- Keeps a racing drone's upper battery from sliding on a smooth aluminium plate 37 mm wide, which narrows to 31.6 mm near x = -49.
- Datum: centre of the craft, x forward.
- The battery is 74 x 37 mm underneath and weighs 215 g. A strap round battery and plate presses it down. Normally its centre is at x = -6.5; for some shots it is strapped 20 mm further back.
- M3 button heads, 5.7 mm across and 1.65 mm high, stand on the plate at (±26.5, ±14) and (-74, ±13). They must never touch the battery, whose soft cells they could pierce.
- A camera mount occupies the plate from x = 32.5 forward.
- A crash at 20 g pushes the battery with 42 N.
- Sun, dust and frequent battery changes. 100 a year.

Friction and a soft bed are the whole task, so the part is a flat piece of self-adhesive EPDM, which stands sun and weather. Cut from sheet, it needs no mould.

Thickness follows from the screw heads: 3 mm of rubber leaves 1.35 mm between a 1.65 mm head and the battery. Each of the four heads at x = ±26.5 gets a 6.6 mm round cut-out; the other two stand behind the pad and both battery places. The screws are close to the edge of the 30 mm wide pad, so these cut-outs open to the side as notches.

The pad runs from x = 32, just behind the camera mount, to x = -60. That is 92 mm, longer than the battery, because it serves both battery places. In the rear place the battery overhangs by only 3.5 mm. The four corners at its ends have a 2 mm radius, so that they don't peel when batteries are changed. Closed toward the front, the front notches would leave tongues only 2.2 mm wide at the front corners, which can peel. Both therefore run at full depth out through the front edge, which is 21.4 mm wide between them. The notches' mouths at the pad's sides would be sharp and are rounded to 1 mm.

The part in build123d (millimetres):

```python
"""Long grip pad."""

from build123d import *

CENTRE_END = 32
POST_X, POST_Y, RAIL_Y, TAIL_POST_X = 26.5, 14, 13, -74
PAD_REAR, PAD_W, PAD_T, PAD_HOLE = -60, 30, 3, 6.6  # the upper pad runs on under the pack's rear place


def both_sides(*points):
    return [(x, side * y) for x, y in points for side in (-1, 1)]


POSTS = both_sides((POST_X, POST_Y), (TAIL_POST_X, RAIL_Y), (-POST_X, POST_Y))
rear = PAD_REAR
front = CENTRE_END
screws = POSTS

with BuildPart() as pad:
    with BuildSketch():
        with Locations(((rear + front) / 2, 0)):
            RectangleRounded(front - rear, PAD_W, 2)
        with Locations(*screws[2:]):
            Circle(PAD_HOLE / 2, mode=Mode.SUBTRACT)
        for x, y in screws[:2]:  # the front notches run out through the front edge, so that no tongue is left to peel
            SlotCenterPoint((front, y), (x, y), PAD_HOLE, mode=Mode.SUBTRACT)
    extrude(amount=PAD_T)
    fillet(pad.edges().filter_by(Axis.Z).group_by(Axis.X)[-1], 2)  # front corners
    fillet(pad.edges().filter_by(Axis.Z).filter_by(lambda edge: edge.center().X > -POST_X - PAD_HOLE and abs(edge.center().Y) > POST_Y), 1)  # the notches' mouths

result = pad.part
```
